The work table of a small screw-driving machine slides front to back, and sits well ahead of the saddle that guides it. Two bars, one each side, join table and saddle. Datum: the saddle's middle, and the deck's top as z 0.
- Saddle: a flange 6 mm thick and 80 mm long, top at z 8, free from x 44 to 61.5 on each side.
- Table: 200 x 200 mm, underside at z 32, its middle 110 mm ahead of the saddle's.
- A fixed cover over the guides reaches x 46.5 and z 25 along the whole travel.
- The bars pass over screw heads that stand 3.1 mm above the deck at x 55.
- Worst load: with the table mounted 30 mm further right, as it can be, the head's vertical drive pushing on its front corner puts 570 N downward on one bar, 210 mm ahead of the saddle's middle.
- Dry workshop; travel 300 mm at 600 mm/s.
- 600 a year, two per machine.

Each bearer is a cantilever. It lies on the saddle's flange and reaches forward under the table, to 148 mm ahead of the saddle's middle.

It is 10 mm wide and stands from x 50 to 60, which leaves 3.5 mm to the fixed cover. Ahead of the saddle it is 28 mm high. Its underside is 4 mm above the deck and clears the screw heads by 0.9 mm. Over the flange a step leaves 24 mm.

Bending is worst at the saddle's front edge: 570 N x 170 mm = 96.9 N m. Counting only the 6 mm of metal beside the screw holes, that gives 96,900/(6 x 24²/6) ≈ 168 N/mm². 6061-T6 yields at about 240.

Three M4 countersunk screws come up through the flange, 32 mm apart. The table is held by two M5 screws from above, 60 mm apart. All the threads are blind.

The bar is milled from billet, first the table's seat and then the step, and anodised. It is symmetrical across its width, so one part serves both sides.

The part in build123d (millimetres):

```python
"""Table bearer. Holds the table ahead of the saddle, so that the bit reaches equally far before and behind its middle.

x = 0 is the bar's own middle, 55 to the side of the saddle's; y = 0 is the saddle's middle, with the front toward -y; z = 0 is the deck's top.
"""

import math
from build123d import *

SIDES = (-1, 1)
CUT = Mode.SUBTRACT
DECK_Z = 180
HEAD_Y = 108
TABLE_Y = 108
Y_MID = 218  # the saddle's middle at mid-travel
SADDLE_Y = Y_MID + TABLE_Y - HEAD_Y  # at mid-travel the table's middle is under the bit
TABLE_T = 8
TABLE_Z = 220
TABLE_BOLTS = (110, 60)
SADDLE_W, SADDLE_L, SADDLE_GAP, BEARER_W, BEARER_GAP = 120, 80, 2, 10, 4
SADDLE_T = 6
BEARER_NOSE, BEARER_SCREW_PITCH = 8, 32
PITCH = {2.5: 0.45, 3: 0.5, 4: 0.7, 5: 0.8, 6: 1, 8: 1.25}


def way_of(place, x=0, y=0, z=1):
    return [round(v, 6) for v in (place * Pos(x, y, z)).position - place.position]


def grid(dx, dy, x=0, y=0):
    return [(x + a * dx / 2, y + b * dy / 2) for a in SIDES for b in SIDES]


def pair(dx, dy=0, x=0, y=0):
    return [(x + s * dx / 2, y + s * dy / 2) for s in SIDES]


SADDLE_AT = Pos(0, SADDLE_Y, DECK_Z)
TABLE_AT = Pos(0, TABLE_Y, TABLE_Z)
BEARERS_AT = [SADDLE_AT * Pos(s * (SADDLE_W - BEARER_W) / 2, 0) for s in SIDES]


class Screws:
    """Like screws at spots on faces whose z points to the heads. grip: from the face to the thread or nut; sink: depth of the counterbore."""
    placed = {}

    def __init__(self, kind, d, length, faces, spots, grip, sink=0, clinch=False, insert=False):
        self.kind, self.d, self.length, self.grip, self.sink = kind, d, length, grip, sink
        self.faces = [face * Pos(x, y) for face in (faces if isinstance(faces, list) else [faces]) for x, y in spots]
        self.names = self.enter(f"{kind} screw M{d}x{length}", [face * Pos(0, 0, -sink) for face in self.faces])
        self.nuts = self.enter(f"Clinch nut M{d}", [face * Pos(0, 0, -grip) * Rot(180, 0, 0) for face in self.faces]) if clinch else []
        self.inserts = self.enter(f"Insert M{d}", [face * Pos(0, 0, -grip) for face in self.faces]) if insert else []

    def enter(self, piece, places):
        there = self.placed.setdefault(piece, [])
        there += places
        return [f"{piece}-{k + 1}" for k in range(len(there) - len(places), len(there))]


def lifted(places, z):
    return [place * Pos(0, 0, z) for place in places]


def under(place, z=0):
    return place * Pos(0, 0, -z) * Rot(0, 180, 0)


ONE = [(0, 0)]
BEARER_SCREWS = Screws("Sunk", 4, 16, [under(bearer, -SADDLE_GAP) for bearer in BEARERS_AT], [*ONE, *pair(0, 2 * BEARER_SCREW_PITCH)], SADDLE_T)
TABLE_SCREWS = Screws("Cap", 5, 12, TABLE_AT, grid(*TABLE_BOLTS), TABLE_T, 5.2)


def span(size):
    return size if isinstance(size, tuple) else (-size / 2, size / 2)


def block(x, y, z, mode=Mode.ADD, r=0, on=Pos()):
    """A rectangle with corners of radius r, extruded along z. Each size is (from, to), or a width about the middle."""
    (x0, x1), (y0, y1), (z0, z1) = sorted(span(x)), sorted(span(y)), sorted(span(z))
    with BuildSketch(Plane(on * Pos((x0 + x1) / 2, (y0 + y1) / 2, z0))) as outline:
        RectangleRounded(x1 - x0, y1 - y0, r) if r else Rectangle(x1 - x0, y1 - y0)
    extrude(outline.sketch, amount=z1 - z0, dir=way_of(on), mode=mode)


def boss(d, z, spots=ONE, mode=Mode.ADD, on=Pos()):
    z0, z1 = sorted(span(z))
    with Locations(*[place * Pos(x, y, (z0 + z1) / 2) for place in (on if isinstance(on, list) else [on]) for x, y in spots]):
        Cylinder(d / 2, z1 - z0, mode=mode)


def bore(d, z, spots=ONE, on=Pos()):
    boss(d, z, spots, CUT, on)


def seen_from(at, places):
    return [at.inverse() * place for place in places]


def thread_depth(screws):
    return math.ceil(2 * (screws.length + screws.sink - screws.grip + 1.5 * PITCH[screws.d])) / 2


def blind_thread(d, depth, faces):
    """A tapped hole whose drill runs two pitches past the thread."""
    bore(d, (-depth, 0), on=faces)
    bore(d - PITCH[d], (-depth - 2 * PITCH[d], 0), on=faces)


def tapped_holes(at, *fastenings, through=0):
    """Blind threads that end 1.5 pitches past the screws' tips, or threads of the length given."""
    for screws in fastenings:
        faces = seen_from(at, lifted(screws.faces, -screws.grip))
        bore(screws.d, (-through, 0), on=faces) if through else blind_thread(screws.d, thread_depth(screws), faces)


with BuildPart() as bearer:
    block(BEARER_W, (TABLE_Y - SADDLE_Y - TABLE_BOLTS[1] / 2 - BEARER_NOSE, SADDLE_L / 2), (BEARER_GAP, TABLE_Z - TABLE_T - DECK_Z))
    block(BEARER_W, SADDLE_L, (0, SADDLE_GAP + SADDLE_T), CUT)
    tapped_holes(BEARERS_AT[0], TABLE_SCREWS, BEARER_SCREWS)

result = bearer.part
```
